The lower end of a vertical ball screw needs a support on the drive's bottom plate, 60 times a year. Heights are from that plate, distances from the screw's axis. A floating bearing, 24 × 6 mm, has its top at 38 mm. A brake, 48 mm across and 18 mm deep, hangs with its mounting face at 30 mm, by four M3 screws on a 40 mm circle, the first 25° clockwise from the line to the back, seen from above; it has a 23.9 mm pilot, 1 mm high.

Below run a pulse wheel and a pulley, and all of these come out downward through a round-ended opening of 28 mm radius. Behind it the plate offers two M5 screws at ±12 mm, 44 mm back, and two 4 mm dowels at ±14 mm, 34 mm back. An M5 × 0.5 sensor must point at the axis at 8.5 mm height, and the brake's lead leaves at 21 mm. Belt pull loads the bearing with about 100 N. Free room: 28 mm to each side, 39 mm high. On the left two buffers, 20 mm high, come as near as 27 mm, one 14 mm to the front and one 14 mm to the back. A circuit board, 12 mm above the plate, comes closer too: its corner, rounded to 2 mm, lies 25 mm to the right, seen from the front, and 50 mm back.

Everything under the bearing has to drop out through the plate, so the support can stand only behind the opening and reach over it. It is milled from aluminium as one piece: a leg 22 mm thick and an arm 8 mm thick. The foot, the brake's face and the bearing's seat are cut in one set-up, which keeps them square to each other.

The leg begins 29 mm from the axis, 1 mm behind the opening and 5 mm clear of the brake. One 24 mm bore through the arm takes the bearing from above and the brake's pilot from below: 6 mm and 1 mm of its 8 mm.

The leg also holds the sensor in an M5 × 0.5 thread, and has a 10 mm hole for the brake's lead. At 50 mm wide and 38 mm high the block keeps 3 mm from its neighbours on both sides, apart from the circuit board, and 1 mm from those above. Its 6 mm corner radius keeps it 2.6 mm from the board.

The part in build123d (millimetres):

```python
"""Bearing pedestal. Holds the floating bearing, the brake under it and the pulse sensor, and leaves the belt's way free."""

import math
from build123d import *

DOWN = (Align.CENTER, Align.CENTER, Align.MAX)


def polar(radius, angle):
    return radius * math.cos(math.radians(angle)), radius * math.sin(math.radians(angle))


def circle_of(radius, count, start=0):
    return [polar(radius, start + k * 360 / count) for k in range(count)]


def grid(xs, ys):
    return [(x, y) for x in xs for y in ys]


def both(value, middle=0):
    return middle - value, middle + value


PITCH = {3: 0.5, 4: 0.7, 5: 0.8, 6: 1, 8: 1.25}
THREAD = {3: 8, 4: 10, 5: 12, 6: 16, 8: 20}  # usual depth of a blind thread
RUN_OUT = 2  # pitches of drilled hole under a blind thread
REAM_STOCK, REAM_RUN_OUT = 0.2, 1
DOWEL_DEPTH = 8
SLIP = 0.02
LEAD_IN = 0.5  # chamfer on bores, spigots and rims
BOTTOM_T = 12
SCREW_X = -70
SCREW_Z = 50
JOURNAL_L = 28
TAIL_Z = SCREW_Z - JOURNAL_L
FLOATING_D = 24
PEDESTAL_W, PEDESTAL_L, PEDESTAL_H, PEDESTAL_R = 50, 51, SCREW_Z - BOTTOM_T, 6  # its length from the screw's axis
PEDESTAL_STEP_Y, PEDESTAL_STEP = 29, 30  # it reaches over brake, pulse wheel and pulley, which all come off through the belt's window
PEDESTAL_BOLTS, PEDESTAL_PINS = grid(both(12), [44]), grid(both(14), [34])
BRAKE_Z = BOTTOM_T + PEDESTAL_STEP
BRAKE_L = 18
BRAKE_BOLTS = circle_of(20, 4, 45)
BRAKE_LEAD_Z, BRAKE_LEAD_WAY = BRAKE_Z - BRAKE_L / 2, 10  # its plug passes the pedestal's leg
PULSE_T = 3
PULSE_Z = TAIL_Z - PULSE_T
PICKUP_D = 5
PICKUP_Z = PULSE_Z + PULSE_T / 2
BELT_ANGLE = -70
BELT_FRAME = Pos(SCREW_X, 0) * Rot(0, 0, BELT_ANGLE)


def along_belt(u, v=0):
    spot = (BELT_FRAME * Pos(u, v)).position
    return spot.X, spot.Y


BRAKE_HOLES = [(x - SCREW_X, y) for x, y in (along_belt(u, v) for u, v in BRAKE_BOLTS)]


def at(points, z):
    return Locations(*[(x, y, z) for x, y in points])


def under(points, z=0):
    return Locations(*[Location((x, y, z), (180, 0, 0)) for x, y in points])


def facing(way, points):
    return Locations(*[Plane(origin=p, z_dir=way).location for p in points])


def bore(d, depth, lead_in=0):
    Cylinder(d / 2, depth, align=DOWN, mode=Mode.SUBTRACT)
    if lead_in:
        Cone(d / 2, d / 2 + lead_in, lead_in, align=DOWN, mode=Mode.SUBTRACT)


def tapped(size, depth=None):
    depth = depth or THREAD[size]
    bore(size, depth)
    bore(size - PITCH[size], depth + RUN_OUT * PITCH[size])


def reamed(d, fit, depth=DOWEL_DEPTH):
    bore(d + fit, depth)
    bore(d - REAM_STOCK, depth + REAM_RUN_OUT)


def pedestal_outline():
    with BuildSketch() as outline:
        with Locations((0, -PEDESTAL_W / 2)):
            RectangleRounded(PEDESTAL_W, PEDESTAL_W / 2 + PEDESTAL_L, PEDESTAL_R, align=(Align.CENTER, Align.MIN))
    return outline.sketch


with BuildPart() as pedestal:
    extrude(pedestal_outline(), amount=PEDESTAL_H)
    with at([(0, PEDESTAL_STEP_Y)], 0):
        Box(PEDESTAL_W, PEDESTAL_W / 2 + PEDESTAL_STEP_Y, PEDESTAL_STEP, align=(Align.CENTER, Align.MAX, Align.MIN), mode=Mode.SUBTRACT)
    with at([(0, 0)], PEDESTAL_H):
        bore(FLOATING_D, PEDESTAL_H, LEAD_IN)
    with under([(0, 0)], PEDESTAL_STEP):
        bore(FLOATING_D, PEDESTAL_H, LEAD_IN)
    with under(BRAKE_HOLES, PEDESTAL_STEP):
        bore(3, PEDESTAL_H)
    for d, z in ((PICKUP_D, PICKUP_Z), (BRAKE_LEAD_WAY, BRAKE_LEAD_Z)):
        with facing((0, 1, 0), [(0, PEDESTAL_L, z - BOTTOM_T)]):
            bore(d, PEDESTAL_L - PEDESTAL_STEP_Y)
    with under(PEDESTAL_BOLTS):
        tapped(5)
    with under(PEDESTAL_PINS):
        reamed(4, SLIP)

result = pedestal.part
```
